Inside a robot's cast base, a coiled cable conduit slides over the floor with every swing, and seven of these plates, 50° apart, give it a smooth track. The floor is flat between radii of 130 and 340 mm about the turning axis, with cast fillets beyond, and is 16 mm thick. M6 screws of another part enter it at a radius of 279 mm, midway between two plates. The coil's fixed clip needs the remaining gap, at least 50 mm wide at a radius of 295 mm. Plates must go in and out through a side opening 324 mm wide and 168 mm high. 2,100 a year.

A conduit that rubs on raw cast iron wears through, so the track is acetal, which slides dry. A full ring would be 680 across and could not pass the opening. A segment of about 48° is 276 at its widest and goes through flat.

- **Outline:** it runs from about 133 to 339 in radius and so lies wholly on the flat floor, clear of both fillets. Neighbouring plates leave about 8 mm between them at the M6 screws, and the wider gap between the first and the last plate is about 60 mm at the clip.
- **Thickness:** 4 mm lets an M5 countersunk head sink flush, with about 1 mm of plate still under the cone. Nothing stands up to catch the conduit.
- **Screws:** two, at a radius of 200 and 15° to either side, stop the plate from turning.

It is cut from sheet, then drilled and countersunk.

The part in OpenSCAD (millimetres):

```openscad
// Glide plate.

$fn = 96;

COLUMN_R = 120;
GLIDE_T = 4;
SCREW_HOLE_D = 5.5;
SINK_D = 11.2;  // 90 degrees
ARC_STEPS = 24;
eps = 0.01;

function polar(radius, angle, about = [0, 0]) = about + radius * [cos(angle), sin(angle)];

// corners: point, rounding
GLIDE = [
    [polar(COLUMN_R + 16, -24), 3],
    for (c = [[-24.2, 3], [-12, 300], [0, 300], [12, 300], [24.2, 3]]) [polar(339, c[0]), c[1]],
    [polar(COLUMN_R + 16, 24), 3],
    [[COLUMN_R + 17, 0], 100]
];
GLIDE_SCREWS = [[200, -15], [200, 15]];  // radius, angle

function heading(a, b) = atan2(b[1] - a[1], b[0] - a[0]);

// The arc that rounds corner b between a and c; its radius is negative where hollow.
function arc(a, b, c) =
    let (
        start = heading(a[0], b[0]),
        turn = (heading(b[0], c[0]) - start + 540) % 360 - 180,
        radius = sign(turn) * b[1],
        centre = polar(radius, start + 90, polar(-radius * tan(turn / 2), start, b[0]))
    )
    [for (i = [0:ARC_STEPS]) polar(radius, start - 90 + turn * i / ARC_STEPS, centre)];

// The face inside an anticlockwise outline of corners.
module outline(nodes) {
    n = len(nodes);
    polygon([
        for (k = [0:n - 1])
            each arc(nodes[(k + n - 1) % n], nodes[k], nodes[(k + 1) % n])
    ]);
}

module screw_hole() {
    translate([0, 0, -eps])
        cylinder(d = SCREW_HOLE_D, h = GLIDE_T + 2 * eps);

    // sink
    depth = SINK_D / 2 - 1;
    translate([0, 0, GLIDE_T - depth])
        cylinder(r1 = 1, r2 = SINK_D / 2 + eps, h = depth + eps);
}

difference() {
    linear_extrude(GLIDE_T)
        outline(GLIDE);
    for (p = GLIDE_SCREWS)
        translate(polar(p[0], p[1]))
            screw_hole();
}
```
